- The fixed half of a magnetic slip clutch that joins a robot's leg to its deck. 12,000 a year.
- Datum: the slip face, with the axis vertical.
- Below: a rotor, 25 mm across, with four 6 × 2 mm magnets at 8.4 mm radius, every 90°. Four equal magnets in this part face them. A PTFE washer, 8.4 × 24 × 0.25 mm, lies between.
- The rotor's 6.3 mm hub turns in this part and ends 1.75 mm above the slip face. An 8 × 1.5 mm washer is screwed on top and must stop the rotor from dropping more than 0.25 mm.
- Above: a 3 mm deck. Four 2 × 7 tapping screws come through it on a 20 mm circle, midway between the magnets.
- Load: 23 N of magnetic pull, and 0.11 N m when the clutch slips.

The magnets must sit close to the slip face and stay there. Their pockets open at that face, where the PTFE washer shuts them in. Each is 5.92 mm wide for a 6 mm magnet, so it grips, and 2.1 mm deep, so the magnet lies 0.1 mm below the face. A 1 mm vent lets the air out as it is pressed home.

The part is moulded in ABS, which keeps its size in damp air and so keeps its grip. All pockets and holes lie along the draw, so a two-plate mould does.

The bore is 6.6 mm, 0.15 mm clear of the hub all round. Its land is 1.5 mm thick, which leaves the 0.25 mm of play under the captive washer. Above it, an 8.7 mm recess gives that washer room to turn.

At 4.5 mm thick, the disc gives the screws 4 mm of thread, two diameters, and their points stop 0.5 mm short of the slip face.

The model, in CadQuery:

```python
"""Clutch disc."""

import cadquery as cq

LEAD_IN = 0.3
HIP_SCREW_R = 10
DISC_D, DISC_T, DISC_BORE, DISC_LAND, WASHER_ROOM, PILOT = 25, 4.5, 6.6, 1.5, 8.7, 1.6
RIM_LEAN = 0.06
ROOT_R = 0.5
MAGNET_D, MAGNET_T, MAGNET_R, MAGNETS = 6, 2, 8.4, 4
MAGNET_GRIP, MAGNET_SINK, VENT = 0.08, 0.1, 1  # each is pressed to its pocket's floor, and the slip washer shuts it in
POCKET_D, POCKET_DEPTH = MAGNET_D - MAGNET_GRIP, MAGNET_T + MAGNET_SINK

r, bore = DISC_D / 2, DISC_BORE / 2
section = [
    (bore + LEAD_IN, 0),
    (r - RIM_LEAN, 0),
    (r, DISC_T),
    (WASHER_ROOM / 2 + RIM_LEAN, DISC_T),
    (WASHER_ROOM / 2, DISC_LAND),
    (bore, DISC_LAND),
    (bore, LEAD_IN),
]
disc = (
    cq.Workplane("XZ")
    .polyline(section)
    .close()
    .revolve(360, (0, 0, 0), (0, 1, 0))
    .edges(cq.selectors.RadiusNthSelector(2))  # the root of the washer's room
    .fillet(ROOT_R)
)
disc = (
    disc.copyWorkplane(cq.Workplane("XY"))
    .polarArray(MAGNET_R, 0, 360, MAGNETS)
    .circle(POCKET_D / 2)
    .cutBlind(POCKET_DEPTH)
    .faces("<Z")
    .edges(cq.selectors.RadiusNthSelector(0))  # the pockets' mouths
    .chamfer(LEAD_IN)
)
disc = (
    disc.copyWorkplane(cq.Workplane("XY"))
    .polarArray(MAGNET_R, 0, 360, MAGNETS)
    .circle(VENT / 2)
    .cutBlind(DISC_T)
    .copyWorkplane(cq.Workplane("XY"))
    .polarArray(HIP_SCREW_R, 45, 360, 4)
    .circle(PILOT / 2)
    .cutBlind(DISC_T)
)

result = disc
```
